- Body of a 750 W servo motor. Datum: flange face z = 0, z rearward, on the shaft axis; mm.
- Machine: flange 80 square, four M6 on a 90 circle, heads behind; pilot 70 h7 x 3.
- Shaft seal 30 x 5 from z = -3. Wave washer on a seat at z = 3. Bearing 42 x 12 from z = 5, sliding, with a 1.5 O-ring against creep.
- Stator 75.05 across, z = 21 to 61, gripped by shrinking, with retaining adhesive. Epoxy potting, poured in afterwards, fills the room round its ends and between the housing's inner ribs. The stator's 2.9 wide keyway is at 89 degrees, radius 33.5 to 35.3, z = 17.5 to 20.
- Rear shield: spigot 74.97 x 4, face z = 73, M3 at (35.3, 21.5) and each quarter turn.
- Cable outlet at x = 42: M2.5 at z = 59.5, y = ±9.5; earth M3 at z = 64.9, y = 5; opening 6.1 x 7.5 at z = 65.3, y = -2.3.
- Loads: 591 N at the bearing, 7.17 N m.
- Water jets; 110 °C.
- 50,000 a year.

One piece has to hold the flange, bearing and stator in line, at a volume that pays for a die. So it is cast in A380 and then turned.

The stator's bore (75.00) and the bearing's pocket (42.02) are turned from the rear in one setting. The bore ends at z = 21 in a shoulder about 1.3 wide, which stops the stator. A groove in the pocket, 2 wide and 1.2 deep, takes the O-ring.

Four corner flutes make way for the bolt heads. The wall is thinnest there, about 1.7 at the rear. The lobes between flutes and sides would be thick lumps, so eight blind pockets, 5.2 across, run into them from the flange face.

A cast rib clocks the stator. Its draft brings it down to 2.6 where it enters the 2.9 keyway. Six more ribs brace the bearing's boss.

The shrink fit doesn't last to 110 °C. Aluminium grows by about 21.8 and steel by 12 millionths per degree, so from 20 °C the bore gains 9.8e-6 x 75 x 90 = 0.066 on the stator, more than the fit's 0.05. From about 88 °C the potting has to hold the stator, keyed by the six ribs: 7.17 N m at a radius of 30 is about 240 N, or 0.5 MPa on their flanks, which is little for epoxy. So the ribs must stay, even where the boss could do without them.

The M2.5 holes under the outlet stop about 0.8 short of the bore, so no water follows the screws.

CAD program (CadQuery, mm):

```python
"""Housing."""

from math import radians, tan
import cadquery as cq

FRAME, EAR_T, EAR_R, EAR_BLEND = 80, 8, 5, 0.5
BOLT_CIRCLE, BOLT_D, BOLT_SINK_D = 90, 6.6, 7.4  # 80-frame servo flange: 4 x M6 on PCD 90
PILOT_D, PILOT_UNDER, PILOT_H = 70, 0.02, 3  # 80-frame servo flange: pilot 70 h7
HOUSING_END = 73
SHIELD_END = 77
FLUTE_DEPTH, FLUTE_R, SHOULDER_R = 14, 7.4, 4.1  # the corner flutes, where they meet the flange
CAST_DRAFT = 0.5
CORE_DRAFT = 3
LOBE_SCREW = (21.5, 35.3)
COVER_SCREWS = [(LOBE_SCREW[0], LOBE_SCREW[1]), (-LOBE_SCREW[1], LOBE_SCREW[0]), (-LOBE_SCREW[0], -LOBE_SCREW[1]), (LOBE_SCREW[1], -LOBE_SCREW[0])]
SHIELD_SCREWS = [(y, x) for x, y in COVER_SCREWS]  # in the other four lobes
LOBE_CORE_D, LOBE_CORE_L, LOBE_CORE_AT = 5.2, 16, (21.2, 34.8)  # pockets from the flange face thin out the eight lobes
LOBE_CORES = [(i * a, j * b) for a, b in (LOBE_CORE_AT, LOBE_CORE_AT[::-1]) for i in (1, -1) for j in (1, -1)]
STOCK = 0.5  # left on the castings for turning
FRONT_WALL, RIM_W, SEAL_BOSS_D, FRONT_BOSS_D = 3.5, 3.5, 38, 48
RIB_ROOT, RIB_TOP, INNER_RIBS, PILOT_RIBS = 3, 10, 6, 3
CORE_D, BORE_DRAFT = 74.5, 1.15  # the cored bore at its mouth
SEAL = (20, 30, 5)
LIP_D, LEAD_IN = 26, 0.5
STATOR_KEY, STATOR_KEY_X, STATOR_KEY_END, STATOR_KEY_TOOTH = (4.5, 3.4), 33.5, 19.7, 3  # a cast rib that clocks the stator
FRONT_BEARING = (20, 42, 12)
WASHER_SEAT_Z, FRONT_BOSS_END = 3, 16
POCKET_PLAY = 0.02
CREEP_GROOVE_Z = 7
CREEP_GROOVE_DEPTH = 1.2
BORE_GROOVE_W, BORE_UNDERCUT = 2, 0.3
M3_CORE = 2.5
M3_TAP_DEPTH = 9
M3_DRILL_DEPTH = 11
EARTH_TAP_DEPTH = 8
M25_CORE = 2.05
M25_TAP_DEPTH = 3.8
M25_DRILL_DEPTH = 4.5
SLOTS, CLOCK = 12, -1  # CLOCK turns the first tooth, so that the phase leads pass between two coil ends
STATOR_D = 75
STACK_Z = 21
TOOTH_ANGLES = [CLOCK + k * 360 / SLOTS for k in range(SLOTS)]
BORE_GROOVES = [(FRONT_BEARING[1] + POCKET_PLAY, CREEP_GROOVE_Z, CREEP_GROOVE_DEPTH), (STATOR_D, STACK_Z, BORE_UNDERCUT)]  # bore, start, depth
POWER_Z, POWER_X, POWER_SCREW_Y = 59.5, 42, 9.5
SEAL_T = 3
POWER_BOSS_D = 5
WINDOW, WINDOW_AT, WINDOW_DRAFT = (6.1, 7.5, 1.6), (-5.8, -2.3), 5  # the phase leads' way through the housing
EARTH_AT = (-5.4, 5)
EARTH_BOSS_D = 6
POWER_PLANE = cq.Plane((POWER_X, 0, POWER_Z), (0, 0, -1), (1, 0, 0))
POWER_SCREWS = [(0, POWER_SCREW_Y), (0, -POWER_SCREW_Y)]


def slope(length, degrees):
    return length * tan(radians(degrees))


def level(z):
    return cq.Workplane("XY", origin=(0, 0, z))


def outline(points):
    """A sketch from corners (x, y) or (x, y, radius)."""
    corners = [p[:2] for p in points]
    sketch = cq.Sketch().polygon(corners + corners[:1])
    for p in points:
        if len(p) > 2:
            sketch = sketch.vertices(cq.selectors.NearestToPointSelector((p[0], p[1], 0))).fillet(p[2]).reset()
    return sketch


def turned(points):
    """A solid of revolution about z, from the corners (r, z) or (r, z, radius) of its half section."""
    return cq.Workplane("XZ").placeSketch(outline(points)).revolve(360, (0, 0, 0), (0, 1, 0))


def plan(half):
    """The flange's square with rounded corners."""
    return outline([(-half, -half, EAR_R), (half, -half, EAR_R), (half, half, EAR_R), (-half, half, EAR_R)])


def pin(d, length, degrees, way=1):
    """A round pin, d across at its foot, whose sides lean in by the draft; a negative draft leans out."""
    return cq.Solid.makeCone(d / 2, d / 2 - slope(length, degrees), length, cq.Vector(0, 0, 0), cq.Vector(0, 0, way))


def spread(places, shape):
    """Copies of a shape at the points of a workplane."""
    return places.eachpoint(lambda loc: shape.moved(loc), True)


def bolts(z):
    return level(z).polarArray(BOLT_CIRCLE / 2, 45, 360, 4)


def body_outline(inset):
    """The square with four fluted corners that housing, shield and cover share."""
    w, n = FRAME / 2 - inset, FRAME / 2 - FLUTE_DEPTH - inset
    flute, shoulder = FLUTE_R + inset, SHOULDER_R - inset
    return outline([(w, -n, shoulder), (w, n, shoulder), (n, n, flute),
                    (n, w, shoulder), (-n, w, shoulder), (-n, n, flute),
                    (-w, n, shoulder), (-w, -n, shoulder), (-n, -n, flute),
                    (-n, -w, shoulder), (n, -w, shoulder), (n, -n, flute)])


def window():
    """The core of the window, from just outside the wall into the bore."""
    mouth = cq.Plane((POWER_X - 2, WINDOW_AT[1], POWER_Z - WINDOW_AT[0]), (0, 0, -1), (-1, 0, 0))
    sketch = cq.Sketch().rect(WINDOW[0], WINDOW[1]).vertices().fillet(WINDOW[2]).reset()
    return cq.Workplane(mouth).placeSketch(sketch).extrude(4, taper=WINDOW_DRAFT)


def tapped(d, core, z, thread, depth, way=1):
    """A blind tapped hole, its thread plain at the major diameter."""
    return turned([(0, z), (d / 2, z), (d / 2, z + way * thread), (core / 2, z + way * thread), (core / 2, z + way * depth), (0, z + way * (depth + slope(core / 2, 20)))]).val()


def housing_core():
    """The room that the die's core leaves inside the housing, before the ribs."""
    pocket, boss, mouth = FRONT_BEARING[1] / 2 - 0.3, FRONT_BOSS_D / 2, HOUSING_END + STOCK
    deep, floor = FRONT_BOSS_END - FRONT_WALL, WASHER_SEAT_Z + STOCK
    return turned([(0, floor), (pocket - slope(deep, CORE_DRAFT), floor, 0.8), (pocket, FRONT_BOSS_END), (boss, FRONT_BOSS_END, 0.8),
                   (boss + slope(deep, CORE_DRAFT), FRONT_WALL, 1.5), (CORE_D / 2 - slope(mouth - FRONT_WALL, BORE_DRAFT), FRONT_WALL, 1.5),
                   (CORE_D / 2, mouth), (0, mouth)])


def inner_ribs():
    """Six ribs round the bearing boss, and the stator's key."""
    root = FRONT_WALL - 0.5
    key = (
        level(root)
        .polarArray(STATOR_KEY_X + STATOR_KEY[0] / 2, TOOTH_ANGLES[STATOR_KEY_TOOTH], 360, 1)
        .rect(*STATOR_KEY)
        .extrude(STATOR_KEY_END - root, taper=CORE_DRAFT / 2)
        .faces(">Z").edges().chamfer(LEAD_IN)
    )
    ribs = (
        level(root)
        .polarArray((CORE_D + FRONT_BOSS_D) / 4 - 0.3, 0, 360, INNER_RIBS)
        .rect((CORE_D - FRONT_BOSS_D) / 2 + 1, RIB_ROOT)
        .extrude(RIB_TOP - root, taper=CORE_DRAFT)
    )
    return key.union(ribs)


def fluted_body():
    """The body behind the flange, with the blend at the foot of its flutes."""
    inside = FRAME / 2 - slope(EAR_T + 4 * EAR_BLEND, CAST_DRAFT)
    body = level(EAR_T).placeSketch(body_outline(slope(EAR_T, CAST_DRAFT))).extrude(HOUSING_END + STOCK - EAR_T, taper=CAST_DRAFT)
    foot = cq.selectors.BoxSelector((-FRAME / 2 - 1, -FRAME / 2 - 1, EAR_T - 0.1), (FRAME / 2 + 1, FRAME / 2 + 1, EAR_T + 0.1), boundingbox=True)
    return (
        level(EAR_T - 1)
        .box(2 * FRAME, 2 * FRAME, 1, centered=(True, True, False))
        .union(body)
        .edges(foot).fillet(EAR_BLEND)
        .intersect(level(EAR_T).placeSketch(plan(inside)).extrude(2 * EAR_BLEND))
        .union(body)
    )


def housing_casting():
    """The housing as it leaves the die, with stock on the flange, the pilot, the bores and the rear face."""
    face, front, rim = -STOCK, -PILOT_H - STOCK, PILOT_D / 2 - RIM_W
    lean, half = slope(PILOT_H, 2 * CORE_DRAFT), FRAME / 2 + slope(STOCK, CAST_DRAFT)
    # flange and fluted body
    casting = level(face).placeSketch(plan(half)).extrude(EAR_T + STOCK, taper=CAST_DRAFT).union(fluted_body())
    # under the power outlet: two screw bosses, the earth boss with its hole, and the window
    earth = cq.Workplane(POWER_PLANE).pushPoints([EARTH_AT])
    earth_hole = cq.Solid.makeCylinder(3 / 2, EARTH_TAP_DEPTH, cq.Vector(0, 0, 0), cq.Vector(0, 0, -1))
    casting = casting.union(spread(cq.Workplane(POWER_PLANE).pushPoints(POWER_SCREWS), pin(POWER_BOSS_D, SEAL_T, -CORE_DRAFT, -1)))
    casting = casting.union(spread(earth, pin(EARTH_BOSS_D, SEAL_T, -CORE_DRAFT, -1)))
    casting = casting.cut(spread(earth, earth_hole)).cut(window())
    # bolt holes and lobe pockets
    casting = casting.cut(spread(bolts(face), pin(BOLT_D - 0.6, EAR_T + STOCK, CORE_DRAFT)))
    casting = casting.cut(spread(bolts(EAR_T), pin(BOLT_SINK_D, 1.5, 45, -1)))
    casting = casting.cut(spread(level(face).pushPoints(LOBE_CORES), pin(LOBE_CORE_D, LOBE_CORE_L, CORE_DRAFT / 2)))
    # pilot, with a recess between its rim and the seal boss
    casting = casting.union(turned([(0, front), (PILOT_D / 2 + STOCK - lean / 2, front), (PILOT_D / 2 + STOCK, face), (0, face)]))
    casting = casting.cut(turned([(SEAL_BOSS_D / 2, front), (rim, front), (rim - lean, 0, 1), (SEAL_BOSS_D / 2 + lean, 0, 1)]))
    casting = casting.union(
        level(0.5)
        .polarArray((rim + SEAL_BOSS_D / 2) / 2, 90, 360, PILOT_RIBS)
        .rect(rim - SEAL_BOSS_D / 2 + 2, RIB_ROOT)
        .extrude(-PILOT_H, taper=2 * CORE_DRAFT)
    )
    # inside: bore, bearing boss and its ribs
    casting = casting.cut(housing_core()).union(inner_ribs())
    seat = SEAL[2] - PILOT_H - STOCK
    return casting.cut(turned([(0, front), (SEAL[1] / 2 - 0.3, front), (SEAL[1] / 2 - 0.7, seat, 0.8), (LIP_D / 2 - 0.3, seat),
                               (LIP_D / 2 - 0.6, WASHER_SEAT_Z + STOCK), (0, WASHER_SEAT_Z + STOCK)]))


seal, pocket, bore = SEAL[1] / 2, (FRONT_BEARING[1] + POCKET_PLAY) / 2, STATOR_D / 2
seat, pilot = SEAL[2] - PILOT_H, (PILOT_D - PILOT_UNDER) / 2
housing = housing_casting()
# turned from the front: flange face, pilot and seal seat
housing = housing.cut(turned([(0, -10), (FRAME, -10), (FRAME, 0), (pilot, 0), (pilot, LEAD_IN - PILOT_H), (pilot - LEAD_IN, -PILOT_H),
                              (seal + LEAD_IN, -PILOT_H), (seal, LEAD_IN - PILOT_H), (seal, seat), (0, seat)]))
# turned from the rear: rear face, stator bore and bearing pocket
housing = housing.cut(turned([(0, seat), (LIP_D / 2, seat), (LIP_D / 2, WASHER_SEAT_Z), (pocket, WASHER_SEAT_Z),
                              (pocket, FRONT_BOSS_END - LEAD_IN), (pocket + 2 * LEAD_IN, FRONT_BOSS_END + LEAD_IN), (pocket + 2 * LEAD_IN, STACK_Z), (bore, STACK_Z),
                              (bore, HOUSING_END - LEAD_IN), (bore + LEAD_IN / 2, HOUSING_END), (FRAME, HOUSING_END), (FRAME, SHIELD_END), (0, SHIELD_END)]))
for d, z, depth in BORE_GROOVES:
    housing = housing.cut(level(z).circle(d / 2 + depth).extrude(BORE_GROOVE_W))
housing = housing.cut(bolts(0).circle(BOLT_D / 2).extrude(EAR_T))
hole = tapped(3, M3_CORE, HOUSING_END, M3_TAP_DEPTH, M3_DRILL_DEPTH, -1)
housing = housing.cut(spread(level(0).pushPoints(SHIELD_SCREWS), hole))
hole = tapped(2.5, M25_CORE, 0, M25_TAP_DEPTH, M25_DRILL_DEPTH, -1)
housing = housing.cut(spread(cq.Workplane(POWER_PLANE).pushPoints(POWER_SCREWS), hole))

result = housing
```
